This part guides two gripper jaws in opposite directions along x, on crossed rollers. Datum: centre of its underside, z up. Footprint 20 x 16 mm.

The outer roller rows are at y ±5.3, z 6.15 and 10.15; rollers are 1.5 mm in diameter, 1.4 long, at 45°. The jaws' undersides are at z = 4.4 and their outer faces at y ±4.9. From z = 12.6 up, a flange on each jaw reaches out to y ±5.75. Below it a roller cage, 0.6 mm thick, runs between jaw and wall. Each jaw may see 24 N at z = 38.

A wedge head, 4.39 mm across its flats in x and 8 mm in y, slides vertically through the part between z = 0.2 and 4, and twists with 100 N mm. Two cover posts, 4.39 wide and 4 high, stand at its ends on a 10.39 mm circle, and are located here.

The cylinder below brings M2 screws at (-7.4, 5.4) and (7.4, -5.4), 2.3 mm in, and 2 mm dowels on the other diagonal. Customers also bolt through from the side: two M2, 8 mm apart. The -x end carries a type label, 9 x 2.9 mm. We need 2,000 a year, for indoor use.

Rollers press on lines, so the tracks must be hard. With walls of only 2.3 mm there is no room for separate rails. I make the whole U-section from 16MnCr5: milled soft, case-hardened, then ground in the tracks and the wedge's way.

Each track is a 90° groove with a 0.4 mm slit at its root, where the wheel runs out. The tracks have 2.3 mm countersinks at the +x end, which lead the rollers in.

The way is 4.4 x 10.4 mm through a 4.2 mm floor. Its long sides take the wedge's twist and are each ground within ±0.004 mm. Drilled corners of 1.6 mm free the wheel. The same way locates the cover's posts, so rod bearing and wedge guide share one reference.

Four pockets a side, 0.8 mm deep, save weight. They leave 0.7 mm behind the slits, which is the wall's weak spot.

CAD program (build123d, mm):

```python
"""Guide housing."""

import math
from build123d import *

LENGTH, WIDTH = 20, 16
CORNER = 0.35  # chamfer of the four upright edges
BREAK = 0.2  # broken edges and the mouths of holes
LEAD_IN = 0.3
M2, M2_PITCH, M2_CLEAR = 2, 0.4, 2.2
DOWEL_DRILL_D, REAMER_ROOM = 1.9, 0.6  # the drill before a dowel's reamer, and how much deeper such a drill goes
DOWEL_FIT_D = 2.02
DOWEL_SLIP_DEPTH = 2.3
ROLLER_D = 1.5
SCREW_X, SCREW_Y = 7.4, 5.4
HOUSING_SCREWS = [(-SCREW_X, SCREW_Y), (SCREW_X, -SCREW_Y)]
HOUSING_DOWELS = [(SCREW_X, SCREW_Y), (-SCREW_X, -SCREW_Y)]
BLIND_THREAD, BLIND_DEPTH = 2.9, 3.5  # M2 holes in the 4.2 mm floor
GUIDE_H, GUIDE_FLOOR, CHANNEL_W = 12.9, 4.2, 11.4
WALL_BEVEL_OUT, WALL_BEVEL_IN = 0.9, 0.8
FLOOR_BEVEL, FLOOR_BEVEL_Y, FLOOR_BEVEL_R = 0.5, 3.6, 1.9  # at each end of the floor; beyond y it runs out with this radius
TRACK_Y, TRACK_LOW, TRACK_PITCH = 5.3, 6.15, 4  # centres of the roller rows
TRACK_HALF = ROLLER_D / math.sqrt(2)  # from a row's centre to the root of its 90 degree groove; the rollers' grade sets a preload of microns, drawn as none
TRACK_MOUTH = 2.3  # countersink that leads the rollers into the tracks, at the +x end of the walls
RELIEF_W, RELIEF_Y = 0.4, 6.5  # slit in the root of each wall track
POCKETS, POCKET_PITCH, POCKET_W, POCKET_DEPTH, POCKET_Z = 4, 5, 3, 0.8, 5.6
POCKET_CORNER, POCKET_FILLET = 1, 0.5
SIDE_HOLE_PITCH, SIDE_HOLE_Z, SIDE_HOLE_SINK = 8, 2.4, 2.9  # side mounting with M2 screws
WAY_L, WAY_W = 4.4, 10.4  # through the floor, hardened and ground: its long sides take the wedge's twist and side load
WAY_RELIEF_D, WAY_RELIEF_X, WAY_RELIEF_Y = 1.6, 1.6, 4.7  # drilled corners, where the wheel runs out
WAY_LEAD_W, WAY_LEAD_R = 8.4, 0.6  # lead-in of its upper mouth
LABEL_L = 9
LABEL_W = 2.9
LABEL_Z = 1.85
LABEL_MARGIN, LABEL_RECESS = 0.1, 0.15
ON_FLOOR = (Align.CENTER, Align.CENTER, Align.MIN)


def core(d, pitch):
    """Tap drill of a metric thread."""
    return d - pitch


def facing(origin, way):
    """A work plane at origin whose normal is way."""
    return Plane(origin, z_dir=way)


def bore(d, depth, mouth=0.0):
    """Cutter for a flat-bottomed hole that runs down from the origin; mouth is the diameter of its 90 degree countersink."""
    with BuildPart(mode=Mode.PRIVATE) as cutter:
        with Locations((0, 0, -depth)):
            Cylinder(d / 2, depth, align=ON_FLOOR)
        if mouth:
            with Locations((0, 0, (d - mouth) / 2)):
                Cone(d / 2, mouth / 2, (mouth - d) / 2, align=ON_FLOOR)
    return cutter.part


def tapped(d, pitch, thread, depth):
    """Cutter for a blind tapped hole with a chamfered mouth."""
    return bore(d, thread, d + BREAK) + bore(core(d, pitch), depth)


def reamed(d, depth, drill_d, lead=LEAD_IN):
    """Cutter for a blind reamed seat with a lead-in."""
    return bore(d, depth, d + 2 * lead) + bore(drill_d, depth + REAMER_ROOM)


def chamfered_rectangle(length, width, corner):
    with BuildSketch(mode=Mode.PRIVATE) as outline:
        Rectangle(length, width)
        chamfer(outline.vertices(), corner)
    return outline.sketch


def flank_pocket():
    """Cutter for a lightening pocket that runs out at the top of a wall; y is up the wall."""
    with BuildPart(mode=Mode.PRIVATE) as cutter:
        with BuildSketch():
            RectangleRounded(POCKET_W, GUIDE_H, POCKET_CORNER, align=(Align.CENTER, Align.MIN))
        extrude(amount=-POCKET_DEPTH)
        fillet(cutter.edges().group_by(Axis.Z)[0], POCKET_FILLET)
    return cutter.part


def track_mouth():
    """Cutter for the countersink at the end of a roller track."""
    with BuildPart(mode=Mode.PRIVATE) as cutter:
        Cone(0, TRACK_MOUTH / 2, TRACK_MOUTH / 2, align=(Align.CENTER, Align.CENTER, Align.MAX))
    return cutter.part


wall = CHANNEL_W / 2
with BuildPart() as guide:
    # U-section with two roller tracks in each wall
    with BuildSketch(Plane.YZ):
        Polygon((0, 0), (WIDTH / 2, 0), (WIDTH / 2, GUIDE_H - WALL_BEVEL_OUT), (WIDTH / 2 - WALL_BEVEL_OUT, GUIDE_H),
                (wall + WALL_BEVEL_IN, GUIDE_H), (wall, GUIDE_H - WALL_BEVEL_IN), (wall, GUIDE_FLOOR), (0, GUIDE_FLOOR), align=None)
        with Locations((TRACK_Y, TRACK_LOW), (TRACK_Y, TRACK_LOW + TRACK_PITCH)):
            RegularPolygon(TRACK_HALF, 4, mode=Mode.SUBTRACT)
            Rectangle(2 * (RELIEF_Y - TRACK_Y), RELIEF_W, mode=Mode.SUBTRACT)
        mirror(about=Plane.YZ)
    extrude(amount=LENGTH / 2, both=True)
    extrude(chamfered_rectangle(LENGTH, WIDTH, CORNER), GUIDE_H, mode=Mode.INTERSECT)
    chamfer(guide.edges().group_by(Axis.Z)[0], BREAK)
    with Locations(*[facing((LENGTH / 2, y, TRACK_LOW + z), (1, 0, 0)) for y in (-TRACK_Y, TRACK_Y) for z in (0, TRACK_PITCH)]):
        add(track_mouth(), mode=Mode.SUBTRACT)

    # bevelled ends of the walls and of the floor
    with BuildSketch(Plane.XZ):
        with Locations((-LENGTH / 2, GUIDE_H), (LENGTH / 2, GUIDE_H)):
            RegularPolygon(LEAD_IN, 4)
    extrude(amount=WIDTH / 2, both=True, mode=Mode.SUBTRACT)
    with BuildSketch(Plane.XY.offset(GUIDE_FLOOR)):
        with GridLocations(LENGTH + 2 * (FLOOR_BEVEL_R - FLOOR_BEVEL), 0, 2, 1):
            SlotCenterToCenter(2 * FLOOR_BEVEL_Y, 2 * FLOOR_BEVEL_R, rotation=90)
    extrude(amount=-2 * FLOOR_BEVEL, taper=45, mode=Mode.SUBTRACT)

    # both flanks: pockets and side mounting holes
    for side in (-1, 1):
        flank = Plane((0, side * WIDTH / 2, 0), x_dir=(-side, 0, 0), z_dir=(0, side, 0))
        with Locations(flank):
            with Locations((0, POCKET_Z)), GridLocations(POCKET_PITCH, 0, POCKETS, 1):
                add(flank_pocket(), mode=Mode.SUBTRACT)
            with Locations((0, SIDE_HOLE_Z)), GridLocations(SIDE_HOLE_PITCH, 0, 2, 1):
                add(bore(M2_CLEAR, WIDTH / 2, SIDE_HOLE_SINK), mode=Mode.SUBTRACT)

    # way for the wedge's head and the cover's posts, with a lead-in at each mouth
    with BuildSketch():
        Rectangle(WAY_L, WAY_W)
        with GridLocations(2 * WAY_RELIEF_X, 2 * WAY_RELIEF_Y, 2, 2):
            Circle(WAY_RELIEF_D / 2)
    extrude(amount=GUIDE_FLOOR, mode=Mode.SUBTRACT)
    for z, width, way in ((0, WAY_W + 2 * LEAD_IN, 1), (GUIDE_FLOOR, WAY_LEAD_W, -1)):
        with BuildSketch(Plane.XY.offset(z)):
            RectangleRounded(WAY_L + 2 * LEAD_IN, width, WAY_LEAD_R)
        extrude(amount=way * (LEAD_IN + BREAK), taper=45, mode=Mode.SUBTRACT)

    # joint with the cylinder housing
    with Locations(*[facing((x, y, 0), (0, 0, -1)) for x, y in HOUSING_SCREWS]):
        add(tapped(M2, M2_PITCH, BLIND_THREAD, BLIND_DEPTH), mode=Mode.SUBTRACT)
    with Locations(*[facing((x, y, 0), (0, 0, -1)) for x, y in HOUSING_DOWELS]):
        add(reamed(DOWEL_FIT_D, DOWEL_SLIP_DEPTH, DOWEL_DRILL_D), mode=Mode.SUBTRACT)

    # recess for the type label
    with BuildSketch(Plane.YZ.offset(-LENGTH / 2)):
        with Locations((0, LABEL_Z)):
            SlotOverall(LABEL_L + 2 * LABEL_MARGIN, LABEL_W + 2 * LABEL_MARGIN)
    extrude(amount=LABEL_RECESS, mode=Mode.SUBTRACT)

result = guide.part
```
